A truck's steering arm is a 45 mm square tube that tips down 85° from upright. Design the side plate, one of a pair, that hinges it. Seen from the side, with the arm tipping anticlockwise and the pivot as origin: the pivot is a 16 mm pin in a bush 18 mm outside, and the upright tube's end lies 38 mm up, from x -47.5 to -2.5 mm. A fixed 10 mm pin stands at (-24, -18) and must end the travel both ways. Two fixed switches, 38.5 mm from the pivot at 269° and 303°, must be covered from 35° and 70° of tilt onward. Fixed cheeks stand 23.5 mm either side of the arm's middle. Between the pair, a 3 mm apron carries the tube's front wall down to 22 mm below the pivot, and is welded to both plates. A person may push 700 N at 0.39 m. 300 a year.

The fixed pin runs in an arc slot of 30 mm radius and 85° length, so the slot's two ends are the stops and no separate ones are needed.

At an end the push gives 273 Nm, or 9.1 kN at 30 mm, shared by two plates. On 10 x 8 mm each that is 57 MPa, well within S235.

The lower outline does a second job. It is a 13 mm radius about the pin's upright position, and it crosses the switches' 38.5 mm circle at 233.5°. Tilting the arm by 35° and 70° brings that edge to 269° and 303°.

The plate is 8 mm thick and lies flush with the tube's side, 1 mm from the cheek, near enough for the switches. Its top edge meets the tube's end, where it is welded. Laser cutting gives slot and outline together; only the pivot hole is reamed after welding.

The part in build123d (millimetres):

```python
"""Tiller lug. Drawn about the pivot, the tube along y. The fixed pin (STRUT_FOOT, STRUT_PIN) ends the swing in the arc slot."""

import math
from build123d import *

X, Y, Z = Vector(1, 0, 0), Vector(0, 1, 0), Vector(0, 0, 1)
CUT = Mode.SUBTRACT
FROM_TOP = (Align.CENTER, Align.CENTER, Align.MAX)
LEAD_IN = 0.5
PIVOT_PIN = 16
TILLER_SWING = 85
TUBE = 45
TUBE_AHEAD = 25
TUBE_FROM = 38
TILLER_LUG_T = 8
APRON_LOW = -22
STRUT_FOOT = (-24, -18)
STRUT_PIN = 10


def frame(origin, z=Z, x=None):
    """A place whose z axis points that way."""
    return Location(Plane(origin=origin, z_dir=z, x_dir=x or (Y if abs(Vector(z).X) > 0.9 else X)))


def spots(points, level, plane=Plane.XY, out=1):
    """Places on a face at that level of the plane; their z axes point out of it."""
    return [frame(plane.from_local_coords((u, v, level)), plane.z_dir * out, plane.x_dir) for u, v in points]


def polar(r, angle):
    return r * math.cos(math.radians(angle)), r * math.sin(math.radians(angle))


def shifted(points, by):
    return [(p[0] + by[0], p[1] + by[1], *p[2:]) for p in points]


def belt(*wheels):
    """The outline of a belt round circles (x, y, r), listed anticlockwise."""
    ways = [math.degrees(math.atan2(b[1] - a[1], b[0] - a[0]) - math.acos((a[2] - b[2]) / math.dist(a[:2], b[:2]))) for a, b in zip(wheels, wheels[1:] + wheels[:1])]
    on = lambda wheel, angle: shifted([polar(wheel[2], angle)], wheel)[0]
    with BuildSketch() as sketch:
        with BuildLine():
            for k, wheel in enumerate(wheels):
                if wheel[2]:
                    ThreePointArc(on(wheel, ways[k - 1]), on(wheel, ways[k - 1] + (ways[k] - ways[k - 1]) % 360 / 2), on(wheel, ways[k]))
                Line(on(wheel, ways[k]), on(wheels[(k + 1) % len(wheels)], ways[k]))
        make_face()
    return sketch.sketch


def prism(sketch, low, high, plane=Plane.XY, mode=Mode.ADD):
    extrude(plane.offset(low) * sketch, amount=high - low, dir=plane.z_dir, mode=mode)


def drill(places, d, depth):
    with Locations(*places):
        Cylinder(d / 2, depth, align=FROM_TOP, mode=CUT)


def seat(places, d, depth):
    """Reamed or bored seats with a lead-in."""
    drill(places, d, depth)
    with Locations(*places):
        Cone(d / 2, d / 2 + LEAD_IN, LEAD_IN, align=FROM_TOP, mode=CUT)


r, first = math.hypot(*STRUT_FOOT), math.degrees(math.atan2(STRUT_FOOT[1], STRUT_FOOT[0]))
front, rear = -TUBE_AHEAD - TUBE / 2, -TUBE_AHEAD + TUBE / 2
with BuildPart() as part:
    prism(belt((0, 0, 17), (rear, TUBE_FROM, 0), (front, TUBE_FROM, 0), (front + 4, APRON_LOW, 4), (*STRUT_FOOT, 13)), 0, TILLER_LUG_T)
    with BuildSketch():
        with BuildLine() as path:
            CenterArc((0, 0), r, first - TILLER_SWING, TILLER_SWING)
        SlotArc(path.edges()[0], STRUT_PIN + 0.3)
    extrude(amount=TILLER_LUG_T, mode=CUT)
    seat(spots([(0, 0)], TILLER_LUG_T), PIVOT_PIN + 2, TILLER_LUG_T)

result = part.part
```
